Each arm of a tray-carrying robot has a hidden, rigid core. This part is its upright piece, from shoulder to elbow.

Take the elbow, where the two axes cross, as datum. From there the forearm, a 25 mm square steel tube with a 2 mm wall, leaves forward and 13.5 degrees upward, and it is welded to this part. At the shoulder a 6 mm thick steel leg covers the front, its rear face 12.5 mm ahead of the axis, with M6 threads 175.5 and 215.5 mm above the elbow. Bolts go in from behind. A plastic ring about 100 mm up has a 25.6 mm square hole for this part. Above it, nothing may stand higher than 235 mm.

With a full tray and a hand on its edge, each arm bends with 54 N m about the elbow and the shoulder. Indoors. 240 a year.

The ring and the forearm both call for a 25 mm square section, so I saw the part from 25 x 25 x 2 mm steel tube, which welds to the forearm wall to wall.

The tubes meet at 90 − 13.5 = 76.5 degrees. The lower end is cut along the line that halves this angle, 51.75 degrees from a square cut, so that both mitred ends have the same outline. The top is cut square at 228.5 mm, 13 mm above the upper bolt.

A bolt through both walls would crush the tube. Each screw's head therefore passes a 12 mm hole in the rear wall and bears inside the front one, which has a 6.6 mm hole.

These holes are the weakest place. They leave about 730 mm³ of section modulus, and 54 N m gives 74 MPa against a yield stress of 235. Over the 40 mm pitch, the lower bolt pulls with about 1.35 kN.

The part in FreeCAD (millimetres):

```python
"""Upper arm tube. Its z counts from the floor under the robot, so the elbow lies at z = 689.5; the front is -y."""

import math
import FreeCAD as App
import Part
from FreeCAD import Vector

CLEARANCE = {3: 3.4, 4: 4.5, 5: 5.5, 6: 6.6, 8: 9}
SIDES = (1, -1)
TRAY_DEPTH = 11
TRAY_T = 4
TRAY_Z = 820
BUFFER_H = 10
CARRIER_T = 4
CARRIER_Z = TRAY_Z - TRAY_DEPTH - TRAY_T - BUFFER_H - CARRIER_T
MAST_W = 40
MAST_TOP = 895
BAR_TOP = MAST_TOP + MAST_W
TUBE_W = 25
TUBE_T = 2
TUBE_TOP = 918
FOREARM_RISE = 13.5
WRIST_U = 325
RIVET_NUT_HT = 1
ALUMINIUM_SPACER_L = 10
HAND_Z = CARRIER_Z - ALUMINIUM_SPACER_L - RIVET_NUT_HT - TUBE_W / 2
ELBOW_Z = HAND_Z - WRIST_U * math.tan(math.radians(FOREARM_RISE))
ELBOW_MITRE = (90 + FOREARM_RISE) / 2
ANGLE_L = 100
ANGLE_BOLTS = 40
ANGLE_Z = BAR_TOP - ANGLE_L / 2


def rounded_bar(width, radius, bottom, length):
    """A square bar along z, longer than twice its width, with its long edges rounded."""
    bar = Part.makeBox(width, width, length, Vector(-width / 2, -width / 2, bottom))
    return bar.makeFillet(radius, [e for e in bar.Edges if e.Length > 2 * width])


def square_tube(width, wall, start, end, start_mitre=0, end_mitre=0):
    """Along z; a mitre leans its end by that angle, further along z at +y."""
    bottom = start - width
    length = end - start + 2 * width
    outside = rounded_bar(width, 2 * wall, bottom, length)
    inside = rounded_bar(width - 2 * wall, wall, bottom, length)
    start_lean = width * math.tan(math.radians(start_mitre))
    end_lean = width * math.tan(math.radians(end_mitre))
    side_view = Part.makePolygon([
        Vector(-width, -width, start - start_lean),
        Vector(-width, width, start + start_lean),
        Vector(-width, width, end + end_lean),
        Vector(-width, -width, end - end_lean),
        Vector(-width, -width, start - start_lean),
    ])
    between_mitres = Part.Face(side_view).extrude(Vector(2 * width, 0, 0))
    return outside.cut(inside).common(between_mitres)


def on_face(width, side, z):
    return Vector(0, side * width / 2, z), Vector(0, side, 0)


def screwed_wall(width, side, z, size):
    """A screw's head passes the opposite wall and bears inside this one, so that it can't crush the tube."""
    return [(on_face(width, side, z), CLEARANCE[size]), (on_face(width, -side, z), HEAD_WAY[size])]


HEAD_WAY = {5: 10, 6: 12, 8: 14}
SHOULDER_BOLTS_Z = [ANGLE_Z + side * ANGLE_BOLTS / 2 for side in SIDES]
UPPER_ARM_HOLES = [hole for z in SHOULDER_BOLTS_Z for hole in screwed_wall(TUBE_W, -1, z, 6)]
tube = square_tube(TUBE_W, TUBE_T, ELBOW_Z, TUBE_TOP, -ELBOW_MITRE)
wall = TUBE_T
holes = UPPER_ARM_HOLES

part = tube
for (origin, way), d in holes:
    part = part.cut(Part.makeCylinder(d / 2, 3 * wall, origin - way * (1.5 * wall), way))

result = part
Part.show(result)
```
